In a model car's steering, a swinging lever pushes a tie bar through a single pivot. Design that pivot.

- The bar and the lever are flat plastic sheet, each 2 mm thick, with 0.6 mm between them. Both have a 2.7 mm hole.
- They turn ±45° against each other and must not be squeezed together.
- The force between them is up to 3.5 N, either way.
- The pivot goes in from the bar's side. A stock push-on plastic sleeve holds it on the lever's side: bore 1.9 mm, outside 5.4 mm, length 3.2 mm.
- The sleeve must stay on when its plastic has relaxed, yet a technician must be able to pull it off and fit a new one.
- Dry indoor use; 3,000 a year.

The two sheets and their gap take up 4.6 mm. The journal is 5.0 mm long and ends in a shoulder, so the sleeve stops there and 0.4 mm of end float always remains. At 2.5 mm across, it has 0.2 mm of play in each hole.

Beyond the shoulder is a 2.0 mm seat, on which the sleeve is 0.1 mm tight. That grip fades as the plastic relaxes, so a 2.2 mm barb follows, 0.1 mm past the sleeve's end. Its outer side tapers, so that the sleeve can be pushed over it, and a point finds the holes. A flat head, 4.4 × 0.7 mm, stops the pin at the bar.

These steps are all round, so the pin is turned from free-cutting steel and nickel plated against rust. Strength is no issue: 3.5 N over the 2.6 mm between the sheets' middles bends the journal with 9 N mm, or 6 MPa.

CAD program (OpenSCAD, mm):

```openscad
// Drive pin. A flat-headed, pointed pin; z = 0 is under the head. The retainer is pushed over the barb until it meets the shoulder.

$fn = 96;

SHEET = 2;
GAP = 20;
BALL_NECK_Z = -2.9;
PIN_L = 11.5;
PIN_POINT_L = 1.5;
PIN_POINT_D = 1.8;
PIN_TIP_D = 0.6;
PIN_HEAD_D = 4.4;
PIN_HEAD_T = 0.7;
PIN_D = 2.5;  // journal
PIN_SEAT_D = 2;  // the retainer's seat
PIN_BARB_D = 2.2;  // the barb beyond it
PIN_FLOAT = 0.2;  // under the head and under the retainer
SEAT_SPARE = 0.1;  // between the retainer and the barb
RETAINER_L = 3.2;
EAR_Z = 19;
SPLINE_Z = 29.9;
HORN_T = 1.4;
SERVO_BASE_Z = GAP / 2 + SHEET + EAR_Z;
HORN_FACE_Z = SERVO_BASE_Z - SPLINE_Z - HORN_T;
BAR_Z = BALL_NECK_Z - SHEET;
PIN_SHOULDER_Z = HORN_FACE_Z - BAR_Z + 2 * PIN_FLOAT;  // from under the pin's head
PIN_BARB_Z = PIN_SHOULDER_Z + RETAINER_L + SEAT_SPARE;

module pin() {
    rotate_extrude()
        polygon([
            [0, -PIN_HEAD_T],
            [PIN_HEAD_D / 2, -PIN_HEAD_T],
            [PIN_HEAD_D / 2, 0],
            [PIN_D / 2, 0],
            [PIN_D / 2, PIN_SHOULDER_Z],
            [PIN_SEAT_D / 2, PIN_SHOULDER_Z],
            [PIN_SEAT_D / 2, PIN_BARB_Z],
            [PIN_BARB_D / 2, PIN_BARB_Z],
            [PIN_POINT_D / 2, PIN_L - PIN_POINT_L],
            [PIN_TIP_D / 2, PIN_L],
            [0, PIN_L]
        ]);
}

pin();
```
